A chemical pump has four check valves lying on their sides, and each needs a moving poppet, 4,000 a year in all, that passes 22 L/min of acid at 5 to 100 °C and shuts against 0.3 MPa. Measured from the mouth of its seat, which is a 16 mm passage with a 1 mm, 45° chamfer, the poppet slides in a chamber of 28 mm bore that ends at 57 mm in a flat wall with an 18 mm opening. A coil spring of 27 mm outside and 21 mm inside diameter stands on that wall, reaches to 23.5 mm when the valve is shut, and pushes the poppet home with about 0.8 N.

PFA resists the acids as PTFE does, but can be injection moulded, which suits 4,000 finned pieces a year.

A 45° cone from 12 to 21 mm across covers the whole chamfer. Back pressure on 18 mm is 76 N over 53 mm², about 1.4 MPa. The mould is gated on the nose, clear of this cone.

Four fins, 27.6 mm across at the disc, guide the poppet to 23.5 mm, past its centre of mass, so it does not tip. There they step in to carry the spring, and 20.4 mm tails go on through its bore. The tails end at 52 mm, which sets the lift at 5 mm and leaves about 160 mm² round the seat. They are still 19.8 mm across at the tip, so they land outside the 18 mm opening.

The fins taper from 2.8 to 1.7 mm for draft, with 1.2 mm radii at their roots.

CAD program (CadQuery, mm):

```python
"""Poppet. z = 0 is the mouth of its seat; the fins guide it well past its centre of mass, and their tails stop the lift."""

import math

import cadquery as cq

PLAY = 0.2
LIFT = 5
PORT_D, SEAT = 16, 1  # passage and its 45 degree seat
CASE_BORE = 28
CASE_ROOM = 57
POPPET_D, POPPET_NOSE, POPPET_BACK, FIN_T, FIN_L, FIN_R = 21, 3, 2.5, 2.8, 23.5, 1.2
SPRING_BORE = 21


def trapezoid(plane, across, z0, z1, depth):
    low = across / 2
    high = low - (z1 - z0) / math.tan(math.radians(89.4))
    return (
        cq.Workplane(plane)
        .polyline([(-low, z0), (low, z0), (high, z1), (-high, z1)])
        .close()
        .extrude(depth, both=True)
    )


seat, rim = PORT_D / 2 + SEAT, POPPET_D / 2
fin = trapezoid("YZ", FIN_T, 0, CASE_ROOM, CASE_BORE / 2)

# rounded where the fins meet each other and the disc
cross = (
    fin.union(fin.rotate((0, 0, 0), (0, 0, 1), 90))
    .union(cq.Workplane("XY").box(CASE_BORE, CASE_BORE, POPPET_BACK, centered=(True, True, False)))
    .edges(cq.selectors.BoxSelector((-rim, -rim, POPPET_BACK - 1), (rim, rim, CASE_ROOM - 1)))
    .fillet(FIN_R)
)
cone = cq.Solid.makeCone(
    rim, FIN_T + FIN_R, CASE_ROOM - LIFT - POPPET_BACK, pnt=cq.Vector(0, 0, POPPET_BACK)
)
cross = cross.intersect(cq.Workplane(obj=cone))

guide = (
    trapezoid("XZ", CASE_BORE - 2 * PLAY, POPPET_BACK, FIN_L, FIN_T)
    .union(trapezoid("XZ", SPRING_BORE - 3 * PLAY, FIN_L, CASE_ROOM - LIFT, FIN_T))
    .intersect(fin)
)
disc = (
    cq.Workplane("XZ")
    .polyline([
        (0, 0), (seat - 2 * POPPET_NOSE, 0), (seat - 1.5 * POPPET_NOSE, -POPPET_NOSE), (seat - POPPET_NOSE, -POPPET_NOSE),
        (rim, rim - seat), (rim, POPPET_BACK), (0, POPPET_BACK),
    ])
    .close()
    .revolve(360, (0, 0), (0, 1))
)
poppet = guide.union(guide.rotate((0, 0, 0), (0, 0, 1), 90)).union(cross).union(disc)

result = poppet
```
